- Holds a trunk cable's jacket against the outside of a fibre enclosure, so that a 50 N tug doesn't reach the glass.
- Jackets are round, 6 to 12 mm, and run parallel to the wall.
- Datum: a 3.4 mm hole in the 1.5 mm steel wall, for an M3 button-head screw (head 5.7 wide, 1.65 high) with a nut inside. A 4.4 mm hole lies 6 mm from it, along the cable.
- A separate cap, 11 mm high, closes over the cable. Its two 2.9 x 25 mm tapping screws are 9.7 mm either side of the datum, across the cable.
- The cap's two tongues are 11.7 mm wide and reach 9.3 mm beyond its mouth. Each is 3.1 mm thick, centred 6.85 mm from the datum along the cable.
- Indoor; 4,000 a year.

One saddle has to grip jackets from 6 to 12 mm, so the cable lies in a 90-degree V and the cap follows its size. The saddle is moulded in PA6, which takes thread-forming screws.

It is 22 mm high, with the V's root drawn at 6 mm, above the wall screw's head at 4.15 mm. The top of a 6 mm jacket lies at 6 + 3 x 2.41 = 13.2 mm. The closed cap's tongues end at 12.7 mm, so they pinch it by 0.5 mm. A 12 mm jacket holds the cap 7.8 mm off, which still leaves about 6 mm of screw in the saddle.

The bosses have 2 mm pilot holes in their upper half and are hollow below, to take the screw ends when the cap is closed. The V is cut in two 3.5 mm thick jaws. A 4 mm peg in the second wall hole stops the saddle turning. With the 17 mm long base, a 50 N tug at 14.5 mm height loads the wall screw with 50 x 14.5 / 8.5 = 85 N.

The model, in OpenSCAD:

```openscad
// Clamp saddle.

$fn = 96;

T = 1.5;
WALL = 2.5;
DRAFT = 1;
SLOPE = tan(DRAFT);
M3 = 3;
M3_CLEAR = 3.4;
PEG_D = 4;
CLAMP_PEG = 6;
CLAMP = [17, 27];
CLAMP_WALL = 2;
SADDLE_H = 22;
CLAMP_SCREW = 9.7;
CLAMP_BOSS = 6.8;
CLAMP_PILOT = 2;
CABLE_W = 12.4;
CABLE_Z = [6, 12.7];  // the V's root and the tongue's end: grips a jacket of 6 to 12
JAW_T = 3.5;
SIDES = [-1, 1];
EPS = 0.01;

// A block with round corners that widens upwards
module drafted_block(size, r, high) {
    hull()
        for (x = SIDES, y = SIDES)
            translate([x * (size[0] / 2 - r), y * (size[1] / 2 - r), 0])
                cylinder(h = high, r1 = r, r2 = r + high * tan(DRAFT / 2));
}

module clamp_block(high) {
    drafted_block(CLAMP, 3, high);
}

module jaw(high) {
    size = [JAW_T - 1, CABLE_W - 0.4];
    inset = 2 * high * tan(DRAFT / 2);
    linear_extrude(high, scale = [1 - inset / size[0], 1 - inset / size[1]])
        square(size, center = true);
}

// An open box with two screw bosses and two thick jaws; the cable runs along x
module clamp_shell(high) {
    difference() {
        clamp_block(high);
        translate([0, 0, WALL])
            drafted_block([CLAMP[0] - 2 * CLAMP_WALL, CLAMP[1] - 2 * CLAMP_WALL], 1, high);
    }
    for (s = SIDES) {
        translate([0, s * CLAMP_SCREW, 0])
            cylinder(h = high, r1 = CLAMP_BOSS / 2, r2 = CLAMP_BOSS / 2 - high * SLOPE);
        translate([s * (CLAMP[0] - JAW_T - 1) / 2, 0, 0])
            jaw(high);
    }
}

// A moulded hole that widens towards its open end.
module cored(d, deep, y, z, up = 1) {
    translate([0, y, z])
        rotate([up < 0 ? 180 : 0, 0, 0])
            cylinder(h = deep + EPS, r1 = d / 2, r2 = d / 2 + (deep + EPS) * SLOPE);
}

half = CABLE_W / 2;
knee = CABLE_Z[0] + CABLE_W / 2;
mouth = half + (SADDLE_H - knee) * SLOPE / 2;
root_r = 2;

module notch() {
    polygon(concat(
        [for (a = [-135 : 360 / $fn : -45])
            [root_r * cos(a), CABLE_Z[0] + root_r * sqrt(2) + root_r * sin(a)]],
        [
            [half, knee],
            [mouth, SADDLE_H],
            [mouth, SADDLE_H + EPS],
            [-mouth, SADDLE_H + EPS],
            [-mouth, SADDLE_H],
            [-half, knee]
        ]
    ));
}

module saddle() {
    difference() {
        clamp_shell(SADDLE_H);
        rotate([90, 0, 90])
            linear_extrude(2 * CLAMP[0], center = true)
                notch();
        translate([0, 0, -EPS])
            cylinder(h = SADDLE_H + 2 * EPS, d = M3_CLEAR);
        for (s = SIDES) {
            // The bosses are hollow under their pilot holes.
            cored(M3, SADDLE_H / 2, s * CLAMP_SCREW, SADDLE_H / 2, up = -1);
            cored(CLAMP_PILOT, SADDLE_H / 2 + EPS, s * CLAMP_SCREW, SADDLE_H / 2 - EPS);
        }
    }
}

module peg() {
    translate([-CLAMP_PEG, 0, -T])
        cylinder(h = T + EPS, d = PEG_D);
}

union() {
    saddle();
    peg();
}
```
